To find the zero of a robot's wrist axis, a probe pushes a pin into a notch in the turning neck and reads its lowest point. The pin slides in a screwed cartridge. From the cartridge's collar seat, its 4 mm guide bore runs from 13 mm below to 1 mm above, and an 8 mm well for a return spring of 6.5 mm outside continues to the top at 16 mm. The neck's surface, 90 mm from its axis, lies 44 mm below the seat. Its notch is a cone, about 6 mm wide at the mouth, that ends in a 2 mm hole 2 mm down. Between uses the pin must stay at least 1 mm off the neck and below the cartridge's top, amid dust and oil mist. One goes into each of 1,000 robots a year.

The pin has to slide freely after months of standing still, so it is stainless steel 303, turned from bar and ground centreless to 3.98 mm. That leaves 0.02 mm of play in the guide. Over 14 mm of guide, with the tip up to 34 mm below it, the tip can stray about 0.06 mm. On a 90 mm radius that is 0.04°.

It is 57.5 mm long. At rest the tip stands 1.5 mm off the neck, and the upper end 1 mm below the cartridge's top. The point narrows to 1 mm over 2.5 mm, so it enters the 2 mm hole and settles on its edge.

Two grooves, 0.7 mm wide and 3.2 mm in diameter, take snap-on clips. The lower clip stops the pin against the cartridge's end, and the upper one holds the spring.

The model, in build123d:

```python
"""Long feeler."""

from collections import namedtuple
from build123d import *

CLOSE = 0.02
KEY_W, KEY_H, KEY_L, KEY_SEAT, KEY_WAY = 6, 4, 18, 2.5, 1.7  # parallel key to DIN 6885-3; this pin has none
Round = namedtuple("Round", "outside inside", defaults=((),))
CENTRE = [(0, 0)]
GAUGE_IN = 13
GAUGE_T = 15
GAUGE_TOP = 16
NOTCH_D = 6
FEELER_D = 4
FEELER_LIFT = 1.5
CLIP_BORE = 3.2
CLIP_GROOVE = 0.7
CLIP_AT = (-GAUGE_IN - CLIP_GROOVE, 12)
A4_HOLDER_R = 119
NECK_D = 180


def polygon(face, points):
    """A third number at a corner is its radius."""
    with BuildSketch(face) as outline:
        with BuildLine():
            Polyline(*[p[:2] for p in points], close=True)
        make_face()
        for x, y, radius in (p for p in points if len(p) == 3):
            fillet(outline.vertices().sort_by_distance((x, y, 0))[0], radius)
    return outline.sketch


def turn(points, face=Plane.XY, mode=Mode.ADD, arc=360):
    """Revolves an outline of (diameter, height) about the normal of a face."""
    outline = polygon(Plane(face.origin, face.x_dir, -face.y_dir), [(d / 2, *rest) for d, *rest in points])
    return revolve(outline, Axis(face.origin, face.z_dir), arc, mode=mode)


def turn_round(piece):
    bore = piece.inside or ((0, piece.outside[0][1]), (0, piece.outside[-1][1]))
    turn(list(dict.fromkeys([*piece.outside, *bore[::-1]])))


def pad(face, width, height, low, high, radius=0, at=CENTRE, mode=Mode.ADD, taper=0):
    with BuildSketch(face.offset(low)) as outline:
        with Locations(*at):
            RectangleRounded(width, height, radius) if radius else Rectangle(width, height)
    return extrude(outline.sketch, high - low, taper=taper, mode=mode)


def cutter(points):
    with BuildPart() as tool:
        turn([(0, points[0][1]), *points, (0, points[-1][1])])
    return tool.part.solid()


def drill(*patterns):
    """Holes with their counterbores; under a thread the core hole goes 3 pitches deeper."""
    tools = []
    for h in patterns:
        mouth = [(h.seat[0], h.above), (h.seat[0], -h.seat[1]), (h.d, -h.seat[1])] if h.seat else [(h.d, h.above)]
        if h.kind == "notch":
            mouth = [(d, (d - NOTCH_D) / 2 - 0.05) for d in (NOTCH_D + 2, h.d)]
        core = [(h.d - h.pitch, -h.depth), (h.d - h.pitch, -h.depth - 3 * h.pitch)] if h.kind == "tap" else []
        tool = cutter([*mouth, (h.d, -h.depth), *core])
        tools += [tool.moved(h.face.location * Pos(x, y)) for x, y in h.at]
    add(tools, mode=Mode.SUBTRACT, clean=False)


def diameter_at(outline, z):
    return next(a[0] for a, b in zip(outline, outline[1:]) if a[1] <= z < b[1])


def key_face(d, z):
    """The floor of a key seat in a shaft."""
    return Plane((round(d) / 2 - KEY_SEAT, 0, z), (0, 0, 1), (1, 0, 0))


def key_seats(outline, heights):
    for z in heights:
        with BuildSketch(key_face(diameter_at(outline, z), z)) as seat:
            SlotOverall(KEY_L, KEY_W)
        extrude(seat.sketch, KEY_H, mode=Mode.SUBTRACT)


def keyway(bore, low, high):
    reach = bore / 2 + KEY_WAY
    pad(Plane.XY, reach, KEY_W, low, high, at=[(reach / 2, 0)], mode=Mode.SUBTRACT)


def round_piece(outline, *holes, keys=(), keyed_bore=0):
    with BuildPart() as piece:
        turn_round(outline)
        key_seats(outline.outside, keys)
        if keyed_bore:
            keyway(keyed_bore, outline.outside[0][1], outline.outside[-1][1])
        if holes:
            drill(*holes)
    return piece.part


def feeler(reach):
    """A pin with a pointed tip, and a groove for a clip under the cartridge and one over the spring."""
    d, tip = FEELER_D - CLOSE, FEELER_LIFT - reach
    grooves = [p for z in CLIP_AT for p in ((d, z), (CLIP_BORE, z), (CLIP_BORE, z + CLIP_GROOVE), (d, z + CLIP_GROOVE))]
    return Round(((1, tip), (d, tip + 2.5), *grooves, (d, GAUGE_TOP - 1.5), (d - 1, GAUGE_TOP - 1)))


LONG_FEELER = feeler(A4_HOLDER_R + GAUGE_T - NECK_D / 2)

result = round_piece(LONG_FEELER)
```
